- Encloses the top, sides and back of a slide-in mains supply, fitted after everything inside is in place.
- Coordinates in mm: x from the centre line, y back from the module's front face, z up from the bay floor. The bay is 155 wide and 39 high.
- Tray below: outer walls at x ±75.69, top edge z 13.6, y 1.6 to 108.79, with contact dimples out to x ±76.09. Floor underside at z 1.1, with M3 threads facing down at (±57.5, 100) and rear notches 8 wide, 1.5 deep at x ±57.5.
- Front plate: back face y 0.91; its top flange has its underside at z 37.09 and reaches y 12. An M3 countersunk screw comes down at (0, 7) and needs a thread.
- Rear connector: nose 44.4 x 8.5, centred at x 0, z 10.3, ending at y 113. Keep 2 free all round.
- Tall parts: capacitor, 18 across at (11, 44), top z 35.2; earthed sinks over x 7 to 41, y 55.5 to 85.5, top z 35.7; transformer core over x 27 to 45, y 26.5 to 51.5.
- Air crosses sideways at 1 l/s. No 12 mm finger may reach live parts.
- It must be earthed. 4,000 a year.

The connector reaches past the back wall, so this cover can't simply drop on. It is lowered 15 too far back and slid forward. Two rear hooks then lie under the tray and take its screws, which also earth the cover.

It is 0.91 galvanised steel, turret-punched and bent. The roof's underside is at z 36.18, 1 above the capacitor but only 0.5 above the sinks. A 47 x 60 window keeps the roof off the sinks for the whole slide, and the parts beneath fill it too closely for a 12 mm finger.

Each side has 25 slots of 2.2 x 20, giving 1,100 mm² for the air. They start at z 14, above the tray. The middle rear slots are shorter because the 50 x 14 connector opening lies below them.

The rear corners stay open for bending, then close with tabs and two countersunk rivets. Short front tabs slide along the tray's walls and carry the loose cover.

CAD program (CadQuery, mm):

```python
"""Cover."""

import cadquery as cq

T = 0.91  # sheet of faceplate and cover
FACE_H = 38
CORNER_R = 2
ROOF_SCREW = (0, 7)
RUNNER_H = 1.1  # the module slides on two runners under the tray
LAP_Z = RUNNER_H - T  # lower flange, hooks and rear wall stay this far off the bay's floor
M3_CLEAR = 3.2
FLUSH_HEAD = 5.4
CONE = 120
CLINCH_HOLE = 4.2
RIVET_HOLE = 2.5
RIVET_HEAD = 4.8
RIVET_XS, RIVET_Z = (-72, 72), 20.5
BODY_W, BODY_FRONT, BODY_BACK = 154, 1.6, 110
ROOF_Z, SKIRT_Z = FACE_H - T, 4.5
COVER_BEND = T
SEAM = 0.3  # between the side walls and the rear wall
SIDE_BACK = BODY_BACK - T - SEAM
CORNER_RELIEF = 2.1  # from the outer faces, past the bends
TAB_Z, TAB_H, TAB_L = 14, 13, 9  # rear corner tabs
REST_H, REST_L = 6, 5  # front corner tabs, which slide on the tray's walls and carry the cover there
HOOK_XS, HOOK_W = (-57.5, 57.5), 5
HOOK_NECK, HOOK_PAD = 5, 10  # under the floor each hook widens to a square pad
HOOK_L = HOOK_NECK + HOOK_PAD
HOOK_SCREWS = [(x, BODY_BACK - HOOK_L + HOOK_PAD / 2) for x in HOOK_XS]  # they hold the cover on the earthed tray
RELIEF_W = 1.5
RELIEF_DEPTH = 2.3  # the reliefs reach past the bends
WINDOW_X, WINDOW_Y, WINDOW_W, WINDOW_L, WINDOW_R = 22.5, 62, 47, 60, 3
VENT_PITCH = 4
LONG_VENT, LONG_VENT_Z = (2.2, 20), 24
SHORT_VENT, SHORT_VENT_Z = (2, 15), 26.3
SIDE_VENTS, SIDE_VENT_Y = 25, 55.5
END_VENTS, END_VENT_XS, MID_VENTS = 10, (-48, 48), 14
ROOF_VENTS = [(-60, 20), (-24.5, 47), (24.5, 47), (60, 20)]  # middle and length
ROOF_VENT_W, ROOF_ROWS, ROOF_VENT_YS = 2, 3, (WINDOW_Y - 38, WINDOW_Y + 38)
PORT_W, PORT_H, PORT_Z = 50, 14, 10


def bent(workplane, start, corner, end):
    """Section of a sheet with one square bend, from its middle line."""
    start, corner, end = cq.Vector(*start), cq.Vector(*corner), cq.Vector(*end)
    u, v = (corner - start).normalized(), (end - corner).normalized()
    outer = corner + (u - v) * (T / 2)
    first, last = (corner - start).Length + T / 2, (end - corner).Length + T / 2
    r = COVER_BEND + T

    def at(a, b):
        """Point at a back along the first leg and b along the second, from the outer corner."""
        return (outer - u * a + v * b).toTuple()[:2]

    return (
        workplane.moveTo(*at(first, 0))
        .lineTo(*at(r, 0))
        .tangentArcPoint(at(0, r), relative=False)
        .lineTo(*at(0, last))
        .lineTo(*at(T, last))
        .lineTo(*at(T, r))
        .tangentArcPoint(at(r, T), relative=False)
        .lineTo(*at(first, T))
        .close()
    )


def row(middle, count):
    """Vent positions along one axis."""
    return [middle + VENT_PITCH * (i - (count - 1) / 2) for i in range(count)]


side, roof, back = (BODY_W - T) / 2, ROOF_Z - T / 2, BODY_BACK - T / 2
wall_top, hook = ROOF_Z - CORNER_RELIEF, LAP_Z + T / 2

# roof and side walls
cover = (
    bent(cq.Workplane("XZ", origin=(0, BODY_FRONT, 0)), (side, SKIRT_Z), (side, roof), (0, roof))
    .extrude(BODY_FRONT - SIDE_BACK)
    .mirror("YZ", union=True)
    .cut(
        cq.Workplane("XY", origin=(0, BODY_BACK, ROOF_Z))
        .box(BODY_W, 2 * CORNER_RELIEF, 2 * CORNER_RELIEF)
    )
)

# bend into the rear wall
cover = cover.union(
    bent(cq.Workplane("YZ"), (BODY_BACK - CORNER_RELIEF, roof), (back, roof), (back, wall_top))
    .extrude(BODY_W / 2 - CORNER_RELIEF, both=True)
)

rear = (
    cq.Workplane("XZ", origin=(0, BODY_BACK, 0))
    .moveTo(0, (LAP_Z + wall_top) / 2)
    .rect(BODY_W, wall_top - LAP_Z)
    .extrude(T)
    .edges("|Y and <Z")
    .fillet(CORNER_R)
    .pushPoints([(x, LAP_Z) for x in HOOK_XS])
    .rect(HOOK_W + 2 * RELIEF_W, 2 * RELIEF_DEPTH)
    .cutBlind(T)
    .pushPoints([(0, PORT_Z)])
    .rect(PORT_W, PORT_H)
    .cutBlind(T)
    .pushPoints([(x, LONG_VENT_Z) for middle in END_VENT_XS for x in row(middle, END_VENTS)])
    .rect(*LONG_VENT)
    .cutBlind(T)
    .pushPoints([(x, SHORT_VENT_Z) for x in row(0, MID_VENTS)])
    .rect(*SHORT_VENT)
    .cutBlind(T)
)
cover = cover.union(rear)

for x, y in HOOK_SCREWS:  # hooks that slide under the floor
    neck = bent(
        cq.Workplane("YZ", origin=(x, 0, 0)),
        (back, LAP_Z + RELIEF_DEPTH), (back, hook), (BODY_BACK - HOOK_NECK, hook),
    ).extrude(HOOK_W / 2, both=True)
    pad = (
        cq.Workplane("YX", origin=(x, y, LAP_Z))
        .rect(HOOK_PAD, HOOK_PAD)
        .extrude(-T)
        .pushPoints([(0, 0)])
        .cskHole(M3_CLEAR, FLUSH_HEAD, CONE, depth=T)
    )
    cover = cover.union(neck).union(pad)

# side vents, and reliefs for the corner tabs
cover = cover.cut(
    cq.Workplane("YZ")
    .pushPoints([(y, LONG_VENT_Z) for y in row(SIDE_VENT_Y, SIDE_VENTS)])
    .rect(*LONG_VENT)
    .extrude(BODY_W / 2, both=True)
)
for y, high in ((BODY_FRONT, REST_H), (BODY_BACK - T - RELIEF_DEPTH, TAB_H)):
    cover = cover.cut(
        cq.Workplane("YZ")
        .moveTo(y, TAB_Z - RELIEF_W)
        .rect(RELIEF_DEPTH, high + 2 * RELIEF_W, centered=False)
        .extrude(BODY_W / 2, both=True)
    )

# corner tabs behind the faceplate and the rear wall
for root, y, high, length in (
    (BODY_FRONT + RELIEF_DEPTH, BODY_FRONT + T / 2, REST_H, REST_L),
    (BODY_BACK - T - RELIEF_DEPTH, back - T, TAB_H, TAB_L),
):
    tab = bent(
        cq.Workplane("XY", origin=(0, 0, TAB_Z)),
        (side, root), (side, y), (BODY_W / 2 - length, y),
    ).extrude(high)
    cover = cover.union(tab).union(tab.mirror("YZ"))

# rivet holes
cover = (
    cover.copyWorkplane(cq.Workplane("ZX", origin=(0, BODY_BACK, 0)))
    .pushPoints([(RIVET_Z, x) for x in RIVET_XS])
    .cskHole(RIVET_HOLE, RIVET_HEAD, CONE, depth=2 * T)
)

# the nut's hole, window and roof vents
window = cq.Sketch().rect(WINDOW_W, WINDOW_L).vertices().fillet(WINDOW_R)
cover = (
    cover.copyWorkplane(cq.Workplane("XY", origin=(0, 0, ROOF_Z)))
    .pushPoints([ROOF_SCREW])
    .circle(CLINCH_HOLE / 2)
    .cutBlind(-T)
    .pushPoints([(WINDOW_X, WINDOW_Y)])
    .placeSketch(window)
    .cutBlind(-T)
)
for x, length in ROOF_VENTS:
    cover = (
        cover.pushPoints([(x, y) for middle in ROOF_VENT_YS for y in row(middle, ROOF_ROWS)])
        .rect(length, ROOF_VENT_W)
        .cutBlind(-T)
    )

result = cover
```
